A mower's cutting disc is driven directly by a motor above it. The part wanted joins the two. All heights are measured down from the shoulder on the motor's shaft.

- Shaft: 8 mm below the shoulder, with a flat centred at 5 mm, which lies 3.5 mm from the axis.
- The motor housing ends 1.5 mm above the shoulder.
- Disc: 3 mm thick, 0.22 kg, top face at 16 mm, with a 16.2 mm centre hole and three M4 screws from below on a 32 mm circle.
- A 608 bearing for a loose guard follows: its inner ring starts at 27.5 mm, and a screw in the shaft's end clamps it upward. The guard has a 19 mm hole at 26 mm.
- 2,700 rpm, 0.3 N m peak, in both directions because the motor also brakes.
- Wet clippings; the disc must run true.
- 2,400 a year.

Everything here is round and must run true, so the hub is turned from 6061-T6, with the bore and the disc's pilot cut in one set-up.

It fills the whole length from the shaft's shoulder to the guard's bearing, 27.5 mm. The screw in the shaft's end therefore clamps bearing and hub against the shoulder. The lowest part is only 12 mm across, to bear on the inner ring alone and pass through the guard.

The disc lies under a 42 mm flange, 6 mm thick, which gives its M4 screws 6 mm of thread. The pilot is 15.95 mm. The disc can sit at most 0.125 mm off centre, which at 2,700 rpm pulls with 0.22 × 0.000125 × 283² = 2.2 N.

The upper boss, 22 mm across, holds an M4 set screw on the shaft's flat. It keeps the hub from slipping when the motor brakes: 0.3 N m is only 86 N there.

The model, in CadQuery:

```python
"""Disc hub. z points up; the shoulder on the motor's shaft lies at z = 21."""

import cadquery as cq

DISC_Z = 2
DISC_T = 3
DISC_SCREWS = (16, 90, 360, 3)  # radius, start angle, angle, count
DISC_HUB = [(12, -6.5, DISC_Z), (15.95, DISC_Z, DISC_Z + DISC_T), (42, DISC_Z + DISC_T, 11), (22, 11, 21)]
DISC_HUB_BORE, SET_SCREW_Z = [(8, -6.5, 21)], 16


def stepped(rows, c=0.5, inside=False):
    """The (radius, z) outline of turned steps, with a chamfer c on each corner that stands out."""
    s, points = -1 if inside else 1, []
    for k, (d, z0, z1) in enumerate(rows):
        proud = lambda j: not 0 <= j < len(rows) or s * (d - rows[j][0]) > 2.2 * c
        points += [(d / 2 - s * c, z0), (d / 2, z0 + c)] if proud(k - 1) else [(d / 2, z0)]
        points += [(d / 2, z1 - c), (d / 2 - s * c, z1)] if proud(k + 1) else [(d / 2, z1)]
    return points


hub = (
    cq.Workplane("XZ")
    .polyline(stepped(DISC_HUB, 0.4) + stepped(DISC_HUB_BORE, 0.4, True)[::-1])
    .close()
    .revolve(360, (0, 0), (0, 1))
)
disc_screws = cq.Workplane("XY").polarArray(*DISC_SCREWS).circle(4 / 2).extrude(30, both=True)  # M4
set_screw = cq.Workplane("YZ").center(0, SET_SCREW_Z).circle(4 / 2).extrude(12)  # M4

result = hub.cut(disc_screws).cut(set_screw)
```
